On the M10 x 1 end of a ball screw, this nut clamps a stack of bearing rings against the screw's shoulder through a hardened collar, whose end face (diameter 10.3 to 11.7) is the datum. The screw's last full thread lies about 5.4 mm out, its thread ends at 6 mm and a coupling hub starts at 7 mm; a fixed cover surrounds the nut with a 22 mm bore up to 1 mm out, or 1.5 mm with the narrowest bearings. It is tightened to 4.7 kN with an ordinary spanner, thrust can add 3 kN, and it turns at up to 3,000 rpm. An M3 x 2.5 set screw pressing a brass disc, 2.4 x 1.2 mm, onto the screw's thread must keep it from loosening. Yearly need: 3,000.

Square C45 bar, 15 across, brings the spanner flats with it; turning cuts the corners to 17 mm. The face presses the collar over 22.6 mm², so 7.7 kN gives 341 MPa. That is too much for untreated C45, so the bar is bought at 26 to 28 HRC.

A nose 14 x 1 mm brings the 5.5 mm body out to the cover's face, or 0.5 mm inside it with the narrowest bearings, so a spanner reaches at least 5 mm of it. The total of 6.5 mm stays 0.5 short of the hub. About 4.7 full turns engage. Over half their pitch cylinder, 69 mm², the thread shears at 112 MPa.

The set screw goes through a corner, where the wall is 3.5 mm against 2.5 at a flat. Disc and screw together are 3.7 long, so only 0.2 stands proud.

The clamping face is ground on a threaded mandrel, square to the thread within 0.006, so that tightening does not bend the screw.

CAD program (FreeCAD, mm):

```python
"""Locknut. The nose's clamping face lies on z = 0."""

import math

import FreeCAD as App
import Part
from FreeCAD import Vector

JOURNAL = 10
EDGE = 0.3
M3 = 3
NUT_FLATS, NUT_D, NUT_BODY = 15, 17, 5.5
NOSE_D, NOSE_L = 14, 1
NUT_MOUTH = 0.2  # countersink beyond the thread's major diameter
SET_Z = NOSE_L + NUT_BODY / 2
SET_ANGLE = 45  # the set screw goes through a corner


def rims(part, d):
    """The circular edges of one diameter, in order along z."""
    circles = [e for e in part.Edges if isinstance(e.Curve, Part.Circle)]
    return sorted(
        [e for e in circles if abs(2 * e.Curve.Radius - d) < 0.001],
        key=lambda e: e.CenterOfMass.z,
    )


def end_edges(part):
    """The edges of both end faces."""
    levels = [e.CenterOfMass.z for e in part.Edges]
    low, high = min(levels), max(levels)
    return [e for e, z in zip(part.Edges, levels) if z < low + 0.001 or z > high - 0.001]


nut = Part.makeBox(NUT_FLATS, NUT_FLATS, NUT_BODY, Vector(-NUT_FLATS / 2, -NUT_FLATS / 2, NOSE_L))
nut = nut.common(Part.makeCylinder(NUT_D / 2, NUT_BODY, Vector(0, 0, NOSE_L)))
nut = nut.makeFillet(EDGE, end_edges(nut))
nut = nut.fuse(Part.makeCylinder(NOSE_D / 2, NOSE_L)).removeSplitter()
nut = nut.cut(Part.makeCylinder(JOURNAL / 2, NOSE_L + NUT_BODY + 2, Vector(0, 0, -1)))  # ISO 261 M10 x 1, class 4H
nut = nut.makeChamfer(NUT_MOUTH, rims(nut, JOURNAL) + rims(nut, NOSE_D)[:1])
set_dir = Vector(math.cos(math.radians(SET_ANGLE)), math.sin(math.radians(SET_ANGLE)), 0)
nut = nut.cut(Part.makeCylinder(M3 / 2, NUT_D, Vector(0, 0, SET_Z), set_dir))

result = nut
Part.show(result)
```
